Design the small pinion that drives the third stage of a servo's gearbox. Take z = 0 at the upper face of the brass wheel that it is fixed to.

- It drives a steel wheel: 35 teeth, module 0.4, shift -0.4, 9 mm away, from z 0.55 to 2.55.
- The brass wheel has a web 2 mm thick, z -2 to 0, in which the pinion is fixed. The web can be bored and slotted up to 4.2 mm across.
- Both turn on a fixed, hardened pin of 2 mm, ground and greased. Fixed faces at z -2.05 and 2.9 bound the stack, which needs 0.25 mm of end float.
- The ratio to the steel wheel is 3.5.
- At stall it passes 54 N at the teeth; unloaded it turns at about 750 rpm.

Yearly need: 50,000.

The ratio means ten teeth. So few would be undercut, so I shift the profile outward by 0.4 module, which nearly cures it.

The root circle is 3.32 mm across. A bush would need a bore of about 3 mm and leave 0.16 mm of steel under the teeth, so the pinion runs straight on its pin, bored 2.03 mm, with 0.64 mm under the teeth. Its flanks see about 1,400 MPa at stall. Both facts ask for a hard surface, so I use 16MnCr5, case-hardened to 58 HRC. The thin case, 0.08 mm, leaves the small teeth a tough core.

It is turned and reamed in one chucking, so that seat and bore are concentric, and hobbed before hardening.

The hob runs the whole length. The upper 2.7 mm are working teeth; the 2 mm below are turned down to 4.22 mm and act as ten keys in the web, with 0.02 mm of press.

The part in build123d (millimetres):

```python
"""Second pinion, drawn upside down: z = 0 is the upper face of the brass wheel, as in the brief, but here z runs downward from it."""

import math
from build123d import *

MESH_3 = (0.4, 10, 35, 0.4, 0.02)
PRESSURE_ANGLE = 20
TIP_CUT = 0.025  # off the tips of the teeth
GEAR_BORE_D = 2.03  # the stock reamer over the pin's size
GEAR_CHAMFER = 0.1
PRESS = 0.02
PINION_2_H = 2.7
HAT_WEB = 2
SEAT_2 = (MESH_3, 3.5, 4.2, 0, PRESS)


def level(z, down=False):
    """A sketch plane at that height, facing up or down."""
    return Plane((0, 0, z), x_dir=(1, 0, 0), z_dir=(0, 0, -1 if down else 1))


def turned(points, mode=Mode.ADD):
    """A half section of (diameter, z), revolved about z."""
    with BuildSketch(Plane.XZ) as half:
        Polygon(*[(d / 2, z) for d, z in points], align=None)
    revolve(half.sketch, Axis.Z, mode=mode)


def pinion_of(mesh):
    return mesh[0], mesh[1], mesh[3], mesh[4]


def tip_d(module, teeth, shift, _):
    return module * (teeth + 2 + 2 * shift) - 2 * TIP_CUT


def half_tooth(module, teeth, shift, backlash, r):
    """Half the angle that an involute tooth spans at radius r."""
    pressure, pitch_r = math.radians(PRESSURE_ANGLE), module * teeth / 2
    involute = lambda radius: math.tan(a := math.acos(min(pitch_r * math.cos(pressure) / radius, 1))) - a
    tooth = module * (math.pi / 2 + 2 * shift * math.tan(pressure)) - backlash
    return tooth / (2 * pitch_r) + involute(pitch_r) - involute(r)


def cut_teeth(module, teeth, shift, backlash, z0, z1):
    """Involute tooth gaps from z0 to z1; a tooth points along +x."""
    root_r, out_r = module * (teeth / 2 + shift - 1.25), tip_d(module, teeth, shift, backlash) / 2 + 0.02
    half_gap = lambda r: math.pi / teeth - half_tooth(module, teeth, shift, backlash, r)
    polar = lambda r, side: (r * math.cos(half_gap(r)), side * r * math.sin(half_gap(r)))
    foot_r = root_r + module / 4
    radii = [foot_r + (out_r - foot_r) * k / 5 for k in range(6)]
    with BuildSketch() as gap:
        with BuildLine():
            for side in (1, -1):
                Spline([polar(r, side) for r in radii])
            ThreePointArc(polar(foot_r, 1), (root_r, 0), polar(foot_r, -1))
            Polyline(polar(out_r, 1), (out_r + module, 0), polar(out_r, -1))
        make_face()
    with BuildSketch(level(z0)) as gaps:
        with PolarLocations(0, teeth, start_angle=180 / teeth):
            add(gap.sketch)
    extrude(gaps.sketch, z1 - z0, dir=(0, 0, 1), mode=Mode.SUBTRACT)


def pinion_outline(seat, height, seat_l):
    """The teeth stand below z = 0, their stubs above."""
    d, stubs_d, c = tip_d(*pinion_of(seat[0])), seat[2] + seat[4], GEAR_CHAMFER
    return [(d - 2 * c, -height), (d, c - height), (d, 0), (stubs_d, 0), (stubs_d, seat_l - c), (stubs_d - 2 * c, seat_l)]


def pinion(seat, height, seat_l, bore_d):
    with BuildPart() as gear:
        turned([(bore_d, -height), *pinion_outline(seat, height, seat_l), (bore_d + 2 * GEAR_CHAMFER, seat_l), (bore_d, seat_l - GEAR_CHAMFER)])
        cut_teeth(*pinion_of(seat[0]), -height, seat_l)
    return gear.part


PINION_2 = (SEAT_2, PINION_2_H, HAT_WEB, GEAR_BORE_D)

result = pinion(*PINION_2)
```
